We need 200,000 of these a year, two per toy robot. Each ties an arm's shoulder cap to the trunk and carries the friction clutch that lets a child pose the arm.

Datum is the cap's flat face toward the trunk; inward means into the trunk. The cap wall is 1.5 mm thick, with a 7.14 mm square hole split across its middle. Outside it, a barrel swings 3.6 mm from the datum. Going inward, you pass through a crank with a 6.55 mm bore up to 5.6 mm. A disc follows from 5.9 to 7.3 mm, which must turn with you; its bore is 6.6 mm with flats 5.15 apart. Then comes a spring of 6.8 mm bore, 5.2 mm long when fitted, pushing 23 N on a 14 mm washer at 12.5 mm that you hold. The clutch slips at 60 mN·m. A child can also bend the arm outward with 0.45 N·m.

The crank slips round this shaft, so I want a low-wear plastic that also holds a screw: acetal, moulded in one piece.

A 7 mm square sits in the cap's hole and carries the clutch torque. Outside the wall, a flange 13 mm wide and 1.5 mm thick takes the spring's pull. It covers the square's corners and leaves 0.5 mm to the barrel. The shank is 6.4 mm. Further in it has two flats 5 mm apart, which turn the disc and let it slide as the faces wear.

A 2 mm tapping screw in the end holds the washer, in a pilot hole 7 mm deep. From the flange side I core the shank with a 3 mm hole, so the thick plastic doesn't sink or pull out of round. The two holes stop 1.2 mm apart. At the cap's face the cored section sees 450 / 24.5 = 18 MPa from the child's bend.

CAD program (CadQuery, mm):

```python
"""Shoulder shaft. Its square sits in the cap; the spring draws its flange, the cap's wall and the crank's sleeve together.
The datum, the cap's face toward the trunk, lies at Z = CAP_Z; inward is toward -Z."""

import math
import cadquery as cq

WALL = 1.6
FINE_DRAFT = 0.6  # bosses and bores
PILOT_D = 1.6
CAP_Z = -11.7
PAD_Z = -15.4
SHAFT_D = 6.4
SHAFT_FLATS = 5
SQUARE = 7
DISC_T = 1.4
SPRING_L = 5.2
SHOULDER_CRANK_Z = PAD_Z - 2.2


def slope(degrees):
    return math.tan(math.radians(degrees))


def turned(profile):
    """A solid of revolution about Z through (diameter, height) steps."""
    points = [(0, profile[0][1]), *((d / 2, z) for d, z in profile), (0, profile[-1][1])]
    return cq.Workplane("XZ").polyline(points).close().revolve(360, (0, 0), (0, 1))


def narrowed(d, length):
    """The diameter that d drafts down to over a length."""
    return d - 2 * length * slope(FINE_DRAFT)


DISC_Z = SHOULDER_CRANK_Z - DISC_T
SHAFT_END = DISC_Z - SPRING_L

flange = cq.Workplane("XY", origin=(0, 0, CAP_Z + WALL)).circle(13 / 2).extrude(1.5)
square = cq.Workplane("XY", origin=(0, 0, CAP_Z + 0.2)).rect(SQUARE, SQUARE).extrude(WALL + 0.3)

# A peg with a lead-in at its end
peg_top = CAP_Z + 1
peg = turned([
    (SHAFT_D, peg_top),
    (narrowed(SHAFT_D, peg_top - SHAFT_END), SHAFT_END + 0.4),
    (SHAFT_D - 0.9, SHAFT_END),
])

# The flats draw closer toward the shaft's end
flat_top, flat_end = SHOULDER_CRANK_Z + 0.6, SHAFT_END - 1
flat = (
    cq.Workplane("YZ")
    .polyline([
        (SHAFT_FLATS / 2, flat_top),
        (5, flat_top),
        (5, flat_end),
        (SHAFT_FLATS / 2 - (flat_top - flat_end) * slope(FINE_DRAFT), flat_end),
    ])
    .close()
    .extrude(4, both=True)
)

bore_top, bore_end = CAP_Z + 4, SHOULDER_CRANK_Z + 1.6
bore = turned([(3, bore_top), (narrowed(3, bore_top - bore_end), bore_end)])

# A pilot hole from the shaft's end
pilot = turned([
    (PILOT_D + 0.7, SHAFT_END - 0.1),
    (PILOT_D + 0.06, SHAFT_END + 0.3),
    (narrowed(PILOT_D + 0.06, 7), SHAFT_END + 7),
])

result = (
    flange.union(square)
    .union(peg)
    .cut(flat)
    .cut(flat.mirror("XZ"))
    .cut(bore)
    .cut(pilot)
)
```
